- Guides the right edge of a dust bin that staff slide out of a robot's back, and lifts the bin against a foam gasket as it goes home.
- Datum: underside of the steel deck above; x outward from the bin's middle, y rearward of the wheel axle, depth below the deck.
- The bin's flange reaches x = 152. A runner 8 mm wide lies under its edge. With the bin home, the runner's sole is 15 mm deep at y = 118 and 25.2 mm at y = 312, a 3° slope. The tub's side is at x = 140.
- Deck, 2 mm thick: 4.1 mm holes at x = 160, y = 130 and 285, for 3.5 x 13 tapping screws from above.
- Room outward to x = 183.
- The full bin weighs about 30 N and the gasket pushes down with 49 N; half falls here.
- Users may offer the bin up to 9 mm off line.
- Dusty air. 250 a year.

Slope, flare and screw posts in one light piece, 250 a year, make this a job for laser-sintered PA12. The load is only about 40 N, spread along the runner.

The rail is an angle that hangs from the deck. Its 4 mm upright wall stands at x = 153, 1 mm outside the flange, and keeps the bin straight. From it a 4 mm ledge reaches in to x = 143.5, under the runner's whole width as far as the flare, but 3.5 mm clear of the tub.

The ledge follows the runner's 3° slope, 0.2 mm below it. The bin therefore rises as it goes in, and rubs on its gasket only near the end of its way.

Over the last 30 mm at the rear, wall and ledge flare outward by 9 mm, to catch a bin that is offered aside. Two 10 mm posts, 15 mm long, take the screws in 2.8 mm holes, 13 mm deep, so that the tips don't bottom.

The part in OpenSCAD (millimetres):

```openscad
// Right bin rail: the left one, mirrored to negative x. z runs up from the floor, and the deck's underside is z = 535.

$fn = 96;
eps = 0.01;

WALL = 3;  // thickness of the bin's flange
POST_X = 200;
FAN_Z = 535;
BIN_X = 140;
BIN_Z = [400, 525];
BIN_LIP = 12;
BIN_SLOPE = 3;
RUNNER_Y = [118, 312];
RUNNER_TIP = 2;
RAIL_BOLTS = [[160, 130], [160, 285]];

RAIL_Y = [113, 325];
RAIL_T = 4;
RAIL_MOUTH = 30;
RAIL_FLARE = 9;
RAIL_PLAY = 0.2;

front = RAIL_Y[0];
rear = RAIL_Y[1];
wall = BIN_X + BIN_LIP + 1;
ledge = BIN_X + 3.5;

// The point of the runners' sole at y, or one so far under it.
function on_ramp(y, under = 0) =
    [y, BIN_Z[1] - WALL - RUNNER_TIP - (y - RUNNER_Y[0]) * tan(BIN_SLOPE) - under];

// Upright rail from x = inner to the wall's outer side, flared at the mouth.
module side(inner) {
    outer = wall + RAIL_T;
    translate([0, 0, BIN_Z[0]])
        linear_extrude(FAN_Z - BIN_Z[0])
            polygon([
                [inner, front],
                [inner, rear - RAIL_MOUTH],
                [inner + RAIL_FLARE, rear],
                [outer + RAIL_FLARE, rear],
                [outer, rear - RAIL_MOUTH],
                [outer, front]
            ]);
}

// All the space between the ramp, or so far under it, and the fan deck.
module above(under) {
    rotate([90, 0, 90])
        linear_extrude(POST_X)
            polygon([
                on_ramp(front - eps, under),
                on_ramp(rear + eps, under),
                [rear + eps, FAN_Z + eps],
                [front - eps, FAN_Z + eps]
            ]);
}

// Hangs under the fan deck. Its ledge climbs toward the front, and its flared mouth takes a bin that is offered 9 mm aside.
module left_bin_rail() {
    difference() {
        intersection() {
            union() {
                difference() {
                    side(ledge);
                    above(RAIL_PLAY);
                }
                side(wall);
                for (p = RAIL_BOLTS)
                    translate([p[0], p[1], FAN_Z - 15])
                        cylinder(d = 10, h = 15);
            }
            above(RAIL_PLAY + RAIL_T);
        }
        for (p = RAIL_BOLTS)
            translate([p[0], p[1], FAN_Z - 13])
                cylinder(d = 2.8, h = 13 + eps);
    }
}

mirror([1, 0, 0])
    left_bin_rail();
```
